- Holds a planetary reducer on a travelling carriage and lets its pinion be set against a fixed rack.
- Reducer: pilot 40, four M5 threads on a 52 circle at 45 degrees, 14 mm shaft pointing down. Its face is level with the carriage's underside.
- The carriage is a 15 mm plate with an opening 66 wide round the reducer, open to the rear. The plate's rear edge is 44.5 behind the shaft.
- It can be drilled beside the opening, and screws go in from above.
- The pinion's teeth start 28 below the reducer's face. The rack's top is 30 below it.
- Tooth force: 650 N peak along the rack, 237 N away from it.
- Adjustment needed: at least 0.5 mm toward and away from the rack.
- One a machine, 60 a year.

The reducer has to hang in an opening wider than itself and still shift a little, so it gets its own plate, clamped under the carriage. At 120 mm wide it spans the 66 mm opening with 27 mm of bearing on each side.

S235, 10 mm thick, gives four M8 threads 1.25 diameters of depth and stays 20 mm above the rack. The M8 screws come from above at 46 mm either side of the shaft. With 9.5 mm holes in the carriage, the plate moves 0.75 mm each way to set the backlash; friction then holds it against 650 N.

The outline is laser-cut, but a laser-cut bore won't centre a reducer. The 40 mm seat is bored and the holes are drilled in one set-up, so the pinion stands square and true to them. The reducer's own screws enter from below. The plate is blackened, which keeps its clamped face flat.

The model, in build123d:

```python
"""Drive plate."""

import math
from collections import namedtuple
from build123d import *

Z = Vector(0, 0, 1)
CUT = Mode.SUBTRACT


def grid(xs, ys, zs):
    """Every point with one of these x, y and z."""
    spread = lambda v: v if isinstance(v, (tuple, list, range)) else (v,)
    return [Vector(x, y, z) for x in spread(xs) for y in spread(ys) for z in spread(zs)]


def pair(half, middle=0):
    return (middle - half, middle + half)


def polar(r, angle, z=0):
    return Vector(r * math.cos(math.radians(angle)), r * math.sin(math.radians(angle)), z)


def circle(d, count, start=0, z=0):
    return [polar(d / 2, start + 360 * k / count, z) for k in range(count)]


CLEAR = {3: 3.4, 4: 4.5, 5: 5.5, 6: 6.6, 8: 9, 10: 11, 12: 13.5, 16: 17.5}
Motor = namedtuple("Motor", "side length flange pilot circle screw shaft shaft_l")
SERVO_60 = Motor(60, 115, 7, 50, 70, 5, 14, 30)
Gearhead = namedtuple("Gearhead", "d length pilot circle screw shaft shaft_l ratio motor")
GEARHEAD_60 = Gearhead(60, 90, 40, 52, 5, 14, 35, 20, SERVO_60)
DRIVE_PLATE_T, DRIVE_PLATE_SCREWS = 10, grid(pair(46), (-15, 28), 0)


def block(xs, ys, zs, r=0, mode=Mode.ADD, on=Plane.XY):
    """A box between these spans; r rounds its upright edges."""
    with BuildSketch(on.offset(zs[0])) as outline:
        with Locations((sum(xs) / 2, sum(ys) / 2)):
            if r:
                RectangleRounded(xs[1] - xs[0], ys[1] - ys[0], r)
            else:
                Rectangle(xs[1] - xs[0], ys[1] - ys[0])
    extrude(outline.sketch, zs[1] - zs[0], dir=on.z_dir, mode=mode)


def rounds(points, way, d, length, mode=Mode.ADD):
    with Locations(*[Plane(p, z_dir=way).location for p in points]):
        Cylinder(d / 2, length, align=(Align.CENTER, Align.CENTER, Align.MIN), mode=mode)


def drilled(points, way, d, depth):
    rounds(points, way, d, depth, CUT)


def cones(points, way, d0, d1, depth):
    with Locations(*[Plane(p, z_dir=way).location for p in points]):
        Cone(d0 / 2, d1 / 2, depth, align=(Align.CENTER, Align.CENTER, Align.MIN), mode=CUT)


def seat(at, way, d, depth):
    """A fitting bore with a lead-in."""
    drilled([at], way, d, depth)
    cones([at], way, d + 1, d - 1, 1)


def flange_holes(unit, z=0):
    return circle(unit.circle, 4, 45, z)


with BuildPart() as part:
    block(pair(60), (-38, 44), (-DRIVE_PLATE_T, 0), 5)
    seat(Vector(), -Z, GEARHEAD_60.pilot, DRIVE_PLATE_T)
    drilled(flange_holes(GEARHEAD_60), -Z, CLEAR[5], DRIVE_PLATE_T)
    drilled(DRIVE_PLATE_SCREWS, -Z, 8, DRIVE_PLATE_T)

result = part.part
```
